A robot arm's wrist is three equal housings in a chain, so one design must serve all three places: 750 a year.

Each holds a drive whose axis is z, with its output face at z = 0 and the next piece turning below. The drive goes in from that side. Its flange is 84 mm across, seats at z = 20 and takes six M3 screws on a 74 mm circle from 30 degrees; its body behind is 64 mm, with a motor lead standing out at 300 degrees. A 62 mm circuit board lies at z = 103 to 105, with plugs up to z = 113, and needs access.

The piece before enters from +x with a spigot 69.94 mm across and at most 12 mm long, its mouth at x = 60, z = 56. Its six radial M4 threads lie 6 mm inside the mouth, the first at 30 degrees from the z direction.

Peak torque is 54 N·m, about either axis. Keep it slim, since every gram here loads the shoulder.

Two plain cylinders crossing in a T do the job in all three places. At 750 a year they are sand-cast in A356 round one core, with 4 mm walls, then machined at the openings.

The barrel is 95 mm across. That leaves 5 mm round the 85 mm bore for the flange, which seats on an 8 mm ledge with a notch for the lead.

The side socket is bored 70 mm in a 6 mm collar with six countersunk screws. When 54 N·m bends this joint, the worst screw carries 2 × 54 / (6 × 0.035) = 514 N, about 59 MPa of shear in an M4.

The barrel's back is cut at 20 degrees through z = 86. The rim is highest toward +x, at about z = 103, level with the board's underside, so the plugs can be reached from the side. Three M3 bosses on the rim hold the cap.

The model, in CadQuery:

```python
"""Wrist housing."""

import math
import cadquery as cq

M3, M4 = 3, 4
CLEAR = {M3: 3.4, M4: 4.5}

# The small drive
FLANGE_D, FLANGE_PCD = 84, 74
BODY_D = 64
SEAT = 20
JOINT_SCREWS = 6
LEAD_ANGLE = 300
LEAD_NOTCH = 10  # lets the motor's lead pass the reducer's seat as the drive goes in

HUB_T = 12
SOCKET_WALL = 6
SOCKET_FLOOR = 4
SOCKET_LEDGE = 3
BAND_W, BAND_T, SEAM_GAP = 12, 1.5, 1
RADIAL_Z = 6
RADIAL_SUNK = 0.3
SUNK_HEAD_D = 9
WRIST_HUB = 70
WALL, LEDGE_T, STOCK = 4, 8, 2
COVER_BOSS_D = 10
COVER_BOSS_H = 6
WRIST_R, WRIST_RISE, WRIST_REACH, WRIST_RIM, WRIST_L = 47.5, 56, 60, 86, 123
RIM_SLANT = 20
NOSE_D = 93
BLEND = 5
COVER_SPOTS = [(-43, 0), (14, 38.5), (14, -38.5)]

COLLAR = WRIST_HUB + 2 * SOCKET_WALL

BARREL = cq.Plane(origin=(0, 0, 0), xDir=(-1, 0, 0), normal=(0, 0, 1))
# The socket's plane lies in its mouth and looks out.
SOCKET = cq.Plane(origin=(WRIST_REACH, 0, WRIST_RISE), xDir=(0, 0, -1), normal=(1, 0, 0))
slant = math.radians(RIM_SLANT)
RIM = cq.Plane(
    origin=(0, 0, WRIST_RIM),
    xDir=(math.cos(slant), 0, math.sin(slant)),
    normal=(-math.sin(slant), 0, math.cos(slant)),
)


def rod(d, low, high, plane="XY"):
    return cq.Workplane(plane).workplane(offset=low).cylinder(high - low, d / 2, centered=(True, True, False))


def flowing(wall, blend):
    """The bodies as one, with a blend where they meet."""
    barrel = rod(2 * (WRIST_R - wall), SEAM_GAP, WRIST_L, BARREL)
    branch = rod(WRIST_HUB + 2 * (SOCKET_WALL + BAND_T - wall), -WRIST_REACH, -BAND_W, SOCKET)
    return branch.union(barrel).edges("not(%LINE or %CIRCLE)").fillet(blend)


def room():
    """What the sand core leaves free."""
    cover_bosses = (
        cq.Workplane(RIM)
        .workplane(offset=-COVER_BOSS_H)
        .pushPoints(COVER_SPOTS)
        .circle(COVER_BOSS_D / 2)
        .extrude(11 * COVER_BOSS_H)
    )
    return (
        flowing(WALL, BLEND + WALL)
        .cut(rod(NOSE_D, -WALL, SEAT + LEDGE_T))
        .union(rod(BODY_D - 2 * STOCK, -WALL, SEAT + LEDGE_T + 1))
        .cut(rod(COLLAR + WALL, -HUB_T - SOCKET_FLOOR, 0, SOCKET))
        .union(rod(WRIST_HUB - 2 * SOCKET_LEDGE, -HUB_T - SOCKET_FLOOR - 1, 2 * WALL, SOCKET))
        .cut(cover_bosses)
    )


def countersinks():
    """The radial screws of the socket."""
    cone, hole = SUNK_HEAD_D + 4 * RADIAL_SUNK, CLEAR[M4]
    tool = (
        cq.Workplane("XY")
        .polyline([
            (RADIAL_SUNK, 0),
            (-SOCKET_WALL - 1, 0),
            (-SOCKET_WALL - 1, hole / 2),
            (RADIAL_SUNK - (cone - hole) / 2, hole / 2),
            (RADIAL_SUNK, cone / 2),
        ])
        .close()
        .revolve(360, (0, 0, 0), (1, 0, 0))
        .val()
    )
    return (
        cq.Workplane(SOCKET)
        .workplane(offset=-RADIAL_Z)
        .polarArray(COLLAR / 2, 180 / JOINT_SCREWS, 360, JOINT_SCREWS)
        .eachpoint(lambda spot: tool.moved(spot), True)
    )


# Casting
casting = (
    flowing(0, BLEND)
    .cut(rod(600, 0, 300, RIM))
    .union(rod(COLLAR, -HUB_T - 1, 0, SOCKET))
    .cut(room())
)

# Seat of the drive
seat = cq.Workplane("XY", origin=(0, 0, SEAT))
lead_notch = seat.polarArray(BODY_D / 2, LEAD_ANGLE, 360, 1).circle(LEAD_NOTCH / 2).extrude(LEDGE_T + 0.5)
flange_holes = seat.polarArray(FLANGE_PCD / 2, 30, 360, JOINT_SCREWS).circle(M3 / 2).extrude(LEDGE_T + 0.5)
casting = (
    casting
    .cut(rod(FLANGE_D + 1, 0, SEAT))
    .cut(rod(BODY_D, 0, SEAT + LEDGE_T + 0.5))
    .cut(lead_notch)
    .cut(flange_holes)
)

# Cover screws
cover_holes = cq.Workplane(RIM).pushPoints(COVER_SPOTS).circle(M3 / 2).extrude(-COVER_BOSS_H)
casting = casting.cut(cover_holes)

# Socket
casting = casting.cut(rod(WRIST_HUB, -HUB_T, 0, SOCKET)).cut(countersinks())

result = casting
```
